- Needed: 800 a year, four to each crop-spraying drone.
- It joins a cross rail to a leaning leg, and one piece must suit all four corners.
- Datum: the point where both tube axes meet, with z up the leg.
- The leg, a 25 mm tube, runs straight through. It has a cross hole for an M4 screw at z = 0.
- The rail, an 18 mm tube, leaves at 68.6° from +z. It ends 20 mm from the datum, and its M4 cross hole lies 36 mm out.
- Both screws stand square to the plane of the two tubes.
- Both tubes are raw stock and are bonded in.
- A hard touchdown loads the rail with 530 N, straight down. It comes through the tank's saddles, the nearer one 118 mm from the datum.
- Spray, dust and daily hosing.

Two round seats at 68.6° would take several set-ups to mill, and 800 a year is enough for a wax die. So I have the tee investment cast in A356 and only drill and tap the screw holes.

The leg's sleeve is 32 mm outside and 48 long, with a through seat of 25.35. The rail's sleeve is 25 mm outside and reaches 46 mm out; its 18.4 seat is 26 deep and ends on a shoulder. Both walls are about 3.3 mm, and the play leaves room for epoxy. Each seat has a lead-in at one mouth.

Each M4 screw passes a 4.5 hole in one wall and is tapped into the other, through 10 mm bosses that give flat seats. Taking all 530 N at the nearer saddle, with the full 118 mm as lever, gives 63 N m, or 58 MPa on the rail's sleeve. A356 yields at about 80 MPa even without heat treatment, so the wall that suits casting and handling is also strong enough. The shape is symmetric about the tubes' plane, so it fits left and right corners. Inside corners get a 1 mm fillet.

The part in build123d (millimetres):

```python
"""Rail tee."""

import math
from build123d import *

CAST_FILLET = 1  # in the castings' inside corners
SEAT_PLAY = 0.4
BOSS_D = 10
SOCKET_D = 25
LEG_TILT = 31
LEG_D = 25
RAIL_D = 18
RAIL_GAP = 20
SLEEVE_D, LEG_PLAY, SCREW_SPAN, RAIL_SCREW_SPAN = 32, 0.35, 35, 30
TILT = math.radians(LEG_TILT)
TEE_ANGLE = math.degrees(math.acos(math.sin(TILT) / math.sqrt(2)))
RAIL_SCREW_T = 36
UP = (Align.CENTER, Align.CENTER, Align.MIN)
PITCH = {3: 0.5, 4: 0.7, 5: 0.8, 6: 1}
CLEAR = {3: 3.4, 4: 4.5, 5: 5.5, 6: 6.6}


def hole(at, along, d, depth, **more):
    return {"at": list(at), "along": list(along), "d": d, "depth": depth, **more}


def tapped(at, along, m, thread, pitch=None):
    step = pitch or PITCH[m]
    return hole(at, along, round(m - step, 2), thread + 3 * step + 0.3 * m, tap=m, tap_depth=thread, **({"pitch": pitch} if pitch else {}))


def cross_screw(centre, way, span, bore):
    """A screw across a sleeve: clear in the wall that `way` points to, tapped in the other."""
    centre, way = Vector(centre), Vector(way)
    return [hole(centre + way * span / 2, -way, CLEAR[4], span / 2), tapped(centre - way * span / 2, way, 4, (span - bore) / 2 + 2)]


def drill(holes):
    for h in holes:
        with Locations(Plane(Vector(h["at"]) - Vector(h["along"]) * 0.5, z_dir=h["along"])):
            Cylinder(h.get("ream", h["d"]) / 2, h["depth"] + 0.5 - (0 if "ream" in h else 0.3 * h["d"]), align=UP, mode=Mode.SUBTRACT)
            if "tap" in h:
                Cylinder(h["tap"] / 2, h["tap_depth"] + 0.5, align=UP, mode=Mode.SUBTRACT)


def rod(start, way, d, length, mode=Mode.ADD):
    with Locations(Plane(start, z_dir=way)):
        Cylinder(d / 2, length, align=UP, mode=mode)


def outline(points, plane=Plane.XY, corner=0):
    with BuildSketch(plane) as sketch:
        with BuildLine():
            Polyline(*points, close=True)
        make_face()
        if corner:
            fillet(sketch.vertices(), corner)
    return sketch.sketch


def turned(profile, holes=()):
    with BuildPart() as part:
        revolve(outline(profile, Plane.XZ), Axis.Z)
        drill(holes)
    return part.part


def creases(part, inner_only=False):
    """The edges where two faces meet at an angle."""
    sides = {}
    for face in part.faces():
        for edge in face.edges():
            sides.setdefault(edge, []).append(face.normal_at(edge @ 0.43))
    sharp = {edge: (n[0] - n[1]).normalized() for edge, n in sides.items() if len(n) == 2 and n[0].get_angle(n[1]) > 2}
    return [edge for edge, across in sharp.items() if not inner_only or part.is_inside(edge @ 0.43 + across * 0.05)]


CROSS = Vector(math.sin(math.radians(TEE_ANGLE)), 0, math.cos(math.radians(TEE_ANGLE)))  # the rail's direction, seen from the datum
LEG_SEAT = LEG_D + LEG_PLAY
RAIL_SEAT = RAIL_D + SEAT_PLAY
RAIL_TEE_HOLES = [*cross_screw((0, 0, 0), (0, 1, 0), SCREW_SPAN, LEG_D), *cross_screw(CROSS * RAIL_SCREW_T, (0, 1, 0), RAIL_SCREW_SPAN, RAIL_D)]


def core(way, seat, start, mouth, past, neck=None):
    """A round seat along `way`, with its lead-in; `neck`: where the narrower room behind its shoulder begins."""
    r = seat / 2
    behind = [(0, start)] if neck is None else [(0, neck), (r - 2, neck), (r - 2, start)]
    return Plane((0, 0, 0), z_dir=way) * turned([*behind, (r, start), (r, mouth - 0.8), (r + 0.8, mouth), (r + 0.8, mouth + past + 1), (0, mouth + past + 1)])


def rail_tee_cores(past=0):
    return [core((0, 0, 1), LEG_SEAT, -21, 28, past), core(CROSS, RAIL_SEAT, RAIL_GAP, 46, past, 4)]


drilled = True

with BuildPart() as tee:
    rod((0, 0, -20), (0, 0, 1), SLEEVE_D, 48)
    rod((0, 0, 0), CROSS, SOCKET_D, 46)
    rod((0, -SCREW_SPAN / 2, 0), (0, 1, 0), BOSS_D, SCREW_SPAN)
    rod(CROSS * RAIL_SCREW_T - Vector(0, RAIL_SCREW_SPAN / 2, 0), (0, 1, 0), BOSS_D, RAIL_SCREW_SPAN)
    fillet(creases(tee.part, True), CAST_FILLET)
    add(rail_tee_cores(), mode=Mode.SUBTRACT)
    drill(RAIL_TEE_HOLES if drilled else ())

result = tee.part
```
